Two metal halves of a lock squeeze a toughened pane with up to 8.7 kN, and one of these pieces lies between each half and the glass, so that 1 kN along the pane cannot slide the lock. From the cylinder's axis, X toward the door's edge, one half has a rectangular face 71 mm high from X -48.5 to 64.5, the other a D-shaped face 71.6 mm high from -48 to 63.5 with its round end at the back; a plastic liner, 45 mm high from X -41.5 to 60, with a half-round back and 9 mm front corners, passes through the middle and has a moulding mark 4 mm wide, up to 0.5 mm proud, on one long side at X = 8. The notch in the glass runs on from the liner to the door's edge, so there is no glass in front of the liner. Metal covers reach 0.2 mm past each half's face and must stay 1 mm from the glass; 60,000 pieces a year, used dry indoors.

The piece must be hard enough to hold clamp force and soft enough for glass, so it is vulcanised fibre, cut from self-adhesive sheet on a steel-rule die. At 1.5 mm thick it keeps the covers' rims 1.3 mm off the pane.

One shape serves both halves. The outline follows the D-shaped face, 1 mm inside it, and that also fits on the rectangular face. It is symmetrical top to bottom, so it can be turned over to put the adhesive on either side.

The opening clears the liner by 0.5 mm all round. A steel-rule die holds about ±0.25 mm and the moulded liner varies too, so with only 0.1 mm a side some gaskets would catch on it and not lie flat. At X = 8 both long edges are relieved over 8.6 mm, leaving 1 mm beside the liner for its moulding mark whichever way up the gasket lies. The long bands are 11.8 mm wide, and a 2 mm strip closes the ring at the front, over the notch. The area is about 2,640 mm², of which some 2,520 mm² lies on glass, so 8.7 kN means about 3.45 MPa on average.

The model, in FreeCAD:

```python
"""Gasket."""

import FreeCAD as App
import Part
from FreeCAD import Vector

LENGTH = 115
HEIGHT = 73
EDGE = 65.5  # from the cylinder's axis to the bolt end
MIDDLE = EDGE - LENGTH / 2
DRAWN = 0.6
SLEEVE_PLAY = 0.5  # a side, since the steel-rule die and the moulded sleeve both vary
SLEEVE_GATE_ROOM = 1  # beside the sleeve at its gate, whose vestige stands up to 0.5 proud
PLATE_W = HEIGHT - 2 * DRAWN - 0.2
GASKET_T = 1.5
CUTOUT_FRONT = 60
CUTOUT_BACK = -41.5
CUTOUT_H = 45
CUTOUT_R = 9
SLEEVE_GATE_W = 4


def upright_edges(shape):
    edges = []
    for edge in shape.Edges:
        a, b = edge.Vertexes[0].Point, edge.Vertexes[-1].Point
        if abs(a.x - b.x) < 1e-6 and abs(a.y - b.y) < 1e-6:
            edges.append(edge)
    return edges


def d_shape(front, back, height, radius):
    """Square toward the bolt, half round at the other end."""
    centre = back + height / 2
    bottom_left = Vector(centre, -height / 2, 0)
    bottom_right = Vector(front, -height / 2, 0)
    top_right = Vector(front, height / 2, 0)
    top_left = Vector(centre, height / 2, 0)
    outline = Part.Wire([
        Part.LineSegment(bottom_left, bottom_right).toShape(),
        Part.LineSegment(bottom_right, top_right).toShape(),
        Part.LineSegment(top_right, top_left).toShape(),
        Part.Arc(top_left, Vector(back, 0, 0), bottom_left).toShape(),
    ])
    solid = Part.Face(outline).extrude(Vector(0, 0, GASKET_T))
    corners = [e for e in upright_edges(solid) if abs(e.Vertexes[0].X - front) < 1e-6]
    return solid.makeFillet(radius, corners)


def cutout(inset=0):
    """The sleeve's outline, or a line inside it; the notch in the glass runs on from it to the door's edge."""
    return d_shape(CUTOUT_FRONT - inset, CUTOUT_BACK + inset, CUTOUT_H - 2 * inset, CUTOUT_R - inset)


def plate_outline(inset=0):
    return d_shape(EDGE - 2 - inset, EDGE - LENGTH + 1.5 + inset, PLATE_W - 2 * inset, 2)


# relief for the sleeve's gate, in both edges so that one gasket fits either half
relief_l = SLEEVE_GATE_W + 6
relief_w = CUTOUT_H + 2 * SLEEVE_GATE_ROOM
relief = Part.makeBox(relief_l, relief_w, GASKET_T, Vector(MIDDLE - relief_l / 2, -relief_w / 2, 0))
relief = relief.makeFillet(2, upright_edges(relief))

result = plate_outline(1).cut(cutout(-SLEEVE_PLAY)).cut(relief)
Part.show(result)
```
